At the front of a teaching drone, a small camera looks ahead. Its tilt is set by hand and must then stay put in flight. Datum: midway between the two fixing screws, on the frame plate's top.

- Fixed to the plate by two M3 screws from above, at x ±16 mm, with heads 5.7 mm across.
- Camera body: 19 mm wide and high, 12 mm deep, 9 g. It has an M2 thread in the middle of each side.
- Apart from its lens, the body must clear the mount at every tilt.
- Two M2 x 5 screws, one from each side, hold the camera and set its tilt.
- Hard landings reach 10 g, which is about 1 N on the camera.
- Indoor use, 300 a year.

Two cheeks, 19 mm apart, grip the camera's sides, and friction under the M2 screws holds the tilt. Each cheek is 2 mm thick, so 3 mm of a 5 mm screw reaches the camera's thread. It is also thin enough to be drawn in against the body.

The pivot height follows from the tilt. The body's corner swings on a radius of √(9.5² + 6²) = 11.2 mm. With the pivot at 14 mm, it passes 0.3 mm above the 2.5 mm base.

The base is a 42 x 10 mm strip with round ends. Its screw heads stand 1.6 mm clear of the cheeks.

With 1 N to carry and 300 a year, powder-printed PA12 is enough and needs no mould. It is built on its edge, so that the layers run round both cheeks and don't split them off the base.

The part in build123d (millimetres):

```python
"""Camera mount."""

from build123d import *

M2_CLEAR = 2.2
M3_CLEAR = 3.2
CAMERA_W = 19
CAMERA_L = 12
CAMERA_RISE = 14
MOUNT_T, MOUNT_CHEEK, MOUNT_PITCH = 2.5, 2, 32


def pair(x, y):
    return [(x, y), (-x, y)]


with BuildPart() as mount:
    with BuildSketch():
        SlotCenterToCenter(MOUNT_PITCH, CAMERA_L - 2)
    extrude(amount=MOUNT_T)
    with BuildSketch(Plane.YZ.offset(CAMERA_W / 2)):
        Rectangle(CAMERA_L - 2, CAMERA_RISE, align=(Align.CENTER, Align.MIN))
        with Locations((0, CAMERA_RISE)):
            Circle(CAMERA_L / 2 - 1)
            Circle(M2_CLEAR / 2 + 0.1, mode=Mode.SUBTRACT)
    cheek = extrude(amount=MOUNT_CHEEK)
    mirror(cheek, Plane.YZ)
    with Locations(*pair(MOUNT_PITCH / 2, 0)):
        Hole(M3_CLEAR / 2 + 0.1)

result = mount.part
```
